- The visible half of a bent toy arm, left side; with its inner half it encloses the hand's stem.
- Datum: shoulder axis and the robot's middle plane. x back, y up, z outward, in mm.
- Inner half, also of ABS: joint plane at z = 42 − 0.16y. On the shoulder axis it offers a round hollow, about 7.7 across. A 2 mm pin stands 2.8 out of it at (−8, −20).
- Screws of 2.2 × 6.5 come from the inner half at (−0.5, −13) and (−15.5, −20), with 1.4 under their heads. The floors that they pass through face outward at z 42.5 and 43.6, which is 1.6 inward of the joint plane.
- Hand: 5.2 square stem centred on y −20, z 45.2, entering at x −32.5; its flange, 8.8 across, begins at x −21.4.
- Nothing may stand beyond z 57.
- A 70 N pull on the hand, forward or sideways, must not open the arm.
- Indoor toy, 100,000 a year.

This half is what people see, so its outside carries no fixings, only decorative grooves 0.6 mm wide and 0.25 mm deep. It is an ABS shell of 1.5 mm that reaches about 52 mm from the robot's middle.

ABS can be solvent-cemented, and the joint is made for it: the screws clamp the halves while the cement sets. Two 4.6 mm bosses with 1.75 mm pilots take them, one at the elbow and one close behind the hand's flange, where the hand tries to open the arm.

At the shoulder a hollow spigot, 7.6 mm across, reaches 2.5 mm into the inner half's journal and is cemented there. A web 1.4 mm thick runs across the arm at the spigot and shares a sideways pull with the shell.

A forward pull on the hand lands on a bulkhead at x −22.3, just ahead of the flange. Half of the stem's square hole is cut here, so the hand drops in before the arm closes.

The part in CadQuery (millimetres):

```python
"""Outer arm left."""

import math
import cadquery as cq

SEAT = 1.4
RIB = 1.1
DRAFT, SHELL_DRAFT = 0.6, 1
GAP = 0.15  # on the whole width of a hole that another piece lies in
LEAD_IN = 0.3
SMALL_L = 6.5
SMALL_PILOT = 1.75
SMALL_BOSS = 4.6
RUN = 0.2  # taken off the diameter of the spigot's hollow
GROOVE_W = 0.6
GROOVE_DEEP = 0.25
ARM_X = 42
ARM_SPLAY = 0.16
ARM_WALL = 1.5
FOREARM_Z = -20
WRIST_Y = -32.5
WRIST_D = 12.4
ARM_ROWS = [(-3, 8, 2.2, 8, 2, 2), (-5.6, 7, 4.7, 7, 3.6, 3.6), (-8.1, 4.5, 7, 4.5, 5.2, 4.4), (-10, 0, 8.3, 0, 6.5, 4.8), (-11.3, -5, 8.5, -8, 7.1, 5.1),
            (-12.3, -8.8, 7, -17, 6.9, 5.5), (-13.6, -11.3, 1.8, -24, 6.6, 5.8), (-16.4, -12.7, -7, -26.7, 6.5, 6.1), (-22, -13.2, -18, -26.6, 6.4, 6.2),
            (WRIST_Y - 1, FOREARM_Z + WRIST_D / 2, WRIST_Y - 1, FOREARM_Z - WRIST_D / 2, WRIST_D / 2, WRIST_D / 2)]
ARM_LINES = [[(-12.5, -4.6), (-3, 0.8), (8, 4.6)], [(WRIST_Y, FOREARM_Z), (-13, FOREARM_Z), (-4, -18.6), (2.5, -13), (4.5, -5), (4, 1.7)]]  # round the shoulder cap, along the arm
ARM_SCREWS, ARM_PIN, ARM_PIN_D = [(-0.5, -13), (-15.5, FOREARM_Z)], (-8, FOREARM_Z), 2
CLAW_STEM = 5.2
WRIST_WALL = 1.8
BULKHEAD_Y = -22.3
JOURNAL_D = 11
JOURNAL_CORE = 7.6
WRIST_X = ARM_X - ARM_SPLAY * FOREARM_Z
ARM_SEATS = [(x, y, round(ARM_X - ARM_SPLAY * y - 1.6, 1)) for x, y in ARM_SCREWS]


def polar(radius, angle):
    return radius * math.cos(math.radians(angle)), radius * math.sin(math.radians(angle))


def slope(angle):
    return math.tan(math.radians(angle))


def post(at, d, length, draft=DRAFT):
    """A boss or a core pin, d across where it starts. It widens by the draft, or narrows if that is negative."""
    return cq.Workplane(obj=cq.Solid.makeCone(d / 2, d / 2 + length * slope(draft), length, cq.Vector(*at), cq.Vector(0, 0, 1)))


def mouth(at, d, lead=LEAD_IN):
    """The chamfer that leads into a hole."""
    return post(at, d + 2 * lead, lead, -45)


def peg(at, d, length, draft=DRAFT, lead=LEAD_IN):
    """A post from its chamfered tip."""
    x, y, z = at
    return post(at, d - 2 * lead, lead, 45).union(post((x, y, z + lead), d, length - lead, draft))


def rib(at, width, height, length, draft=DRAFT):
    """The same with a rectangular section, its width along x."""
    x, y, z = at
    grow = length * slope(draft)
    top = cq.Plane(origin=(x, y, z + length), xDir=(1, 0, 0), normal=(0, 0, -1))
    return cq.Workplane(top).rect(width + 2 * grow, height + 2 * grow).extrude(length, taper=draft)


def oval(half, other_half, full, count):
    """Points round a full oval: a fullness of 2 is an ellipse, 6 nearly a rectangle."""
    points = []
    for k in range(count):
        c, s = polar(1, 360 * (k + 0.5) / count - 90)
        r = (abs(c) ** full + abs(s) ** full) ** (-1 / full)
        points.append(((other_half if c < 0 else half) * r * c, r * s))
    return points


def loop(points):
    return cq.Wire.assembleEdges([cq.Edge.makeSpline(points, periodic=True, parameters=list(range(len(points) + 1)))])


def eased(rows, count, sizes):
    """Rows at even steps on a smooth curve through the given ones; their first sizes values measure the step."""
    steps = [math.dist(a[:sizes], b[:sizes]) for a, b in zip(rows, rows[1:])]
    rates = [[(v - u) / h for u, v in zip(a, b)] for a, b, h in zip(rows, rows[1:], steps)]
    slopes = [rates[0], *([2 * p * q / (p + q) if p * q > 0 else 0 for p, q in zip(a, b)] for a, b in zip(rates, rates[1:])), rates[-1]]
    out = []
    for i in range(count):
        s, k = i * sum(steps) / (count - 1), 0
        while k < len(steps) - 1 and s > steps[k]:
            s, k = s - steps[k], k + 1
        t, h = s / steps[k], steps[k]
        out.append([(1 + 2 * t) * (1 - t) ** 2 * a + t * (1 - t) ** 2 * h * p + t * t * (3 - 2 * t) * b + t * t * (t - 1) * h * q
                    for a, b, p, q in zip(rows[k], rows[k + 1], slopes[k], slopes[k + 1])])
    return out


def arm_joint_z(y):
    """The halves meet on a plane that splays out toward the elbow."""
    return ARM_X - ARM_SPLAY * y


ARM_JOINT = cq.Plane(origin=(0, 0, ARM_X), xDir=(1, 0, 0), normal=(0, ARM_SPLAY, 1))


def arm_body(inset=0):
    rows = []
    for k, (fx, fy, bx, by, outside, inside) in enumerate(ARM_ROWS):
        crown = (1, 0.8, 0.5, 0.15)[k] if k < 4 else 0  # how far the skin faces up here
        thin, drop = inset * math.sqrt(1 - crown ** 2), inset * crown
        along = cq.Vector(bx - fx, by - fy, 0).normalized() * thin
        rows.append((fx + along.x, fy + along.y - drop, bx - along.x, by - along.y - drop, outside - thin, inside - thin))
    sections = []
    for fx, fy, bx, by, outside, inside in eased(rows, 26, 4):
        points = []
        for out, t in oval(outside, inside, 2.2, 16):
            x, y = (fx + bx) / 2 + t * (bx - fx) / 2, (fy + by) / 2 + t * (by - fy) / 2
            points.append(cq.Vector(x, y, arm_joint_z(y) + out))
        sections.append(loop((points[2:] + points[:2])[::-1]))
    end = WRIST_Y + WRIST_WALL * inset / ARM_WALL * (inset > GROOVE_DEEP) - 0.3 * (inset == GROOVE_DEEP)
    wrist_end = (  # the wrist's end, with draft both ways
        cq.Workplane("XZ")
        .polyline([(end, WRIST_X), (end + 10 * slope(SHELL_DRAFT), WRIST_X + 10), (end - 5, WRIST_X + 10),
                   (end - 5, WRIST_X - 10), (end + 10 * slope(SHELL_DRAFT), WRIST_X - 10)])
        .close()
        .extrude(-2 * FOREARM_Z)
    )
    return cq.Workplane(obj=cq.Solid.makeLoft(sections)).cut(wrist_end)


def wrist_hole():
    """Square, for the claw's stem, through the wrist's end and the bulkhead."""
    side = CLAW_STEM + GAP
    return cq.Workplane(origin=(WRIST_Y - 1, FOREARM_Z, WRIST_X)).box(BULKHEAD_Y + 1 - (WRIST_Y - 1), side, side, centered=(False, True, True))


def arm_shell():
    return arm_body().cut(arm_body(ARM_WALL))


def bulkhead():
    return rib((BULKHEAD_Y, FOREARM_Z, WRIST_X - 2), ARM_WALL - 0.1, WRIST_D + 2, 10)


def shoulder_web():
    """Across the arm at the journal: it carries a sideways pull on the claw into the shell."""
    return rib((0, 0, ARM_X - 2), 2 * JOURNAL_D, SEAT, 10)


def groove(points, height=12):
    line = cq.Workplane(origin=(0, 0, ARM_X + height / 2)).spline(points)
    start = cq.Plane(origin=line.val().startPoint(), xDir=(0, 0, 1), normal=line.val().tangentAt(0))
    return cq.Workplane(start).rect(height, GROOVE_W).sweep(line)


outer_side = cq.Workplane(ARM_JOINT).box(100, 100, 20, centered=(True, True, False))

shoulder_line, forearm_line = ARM_LINES
grooves = groove(shoulder_line).union(groove(forearm_line)).cut(arm_body(GROOVE_DEEP))

inside = bulkhead().union(shoulder_web()).intersect(outer_side)
for seat in ARM_SEATS:
    inside = inside.union(post(seat, SMALL_BOSS, 12))
inside = (
    inside
    .union(post((*ARM_PIN, WRIST_X), ARM_PIN_D + 2 * RIB, 8))
    .union(peg((0, 0, ARM_X - 2.5), JOURNAL_CORE, 10))  # enters the journal
    .cut(post((0, 0, ARM_X - 2.5), JOURNAL_CORE - 2 * RIB - RUN, 10, -DRAFT))
    .intersect(arm_body(ARM_WALL / 2))
)

arm = arm_shell().intersect(outer_side).cut(grooves).union(inside).cut(wrist_hole())
for seat in ARM_SEATS:
    arm = arm.cut(post(seat, SMALL_PILOT, SMALL_L - SEAT + 1, -DRAFT))
pin_hole = cq.Workplane(origin=(*ARM_PIN, WRIST_X)).circle((ARM_PIN_D + GAP) / 2).extrude(4)
arm = arm.cut(pin_hole).cut(mouth((*ARM_PIN, WRIST_X), ARM_PIN_D + GAP))

result = arm
```
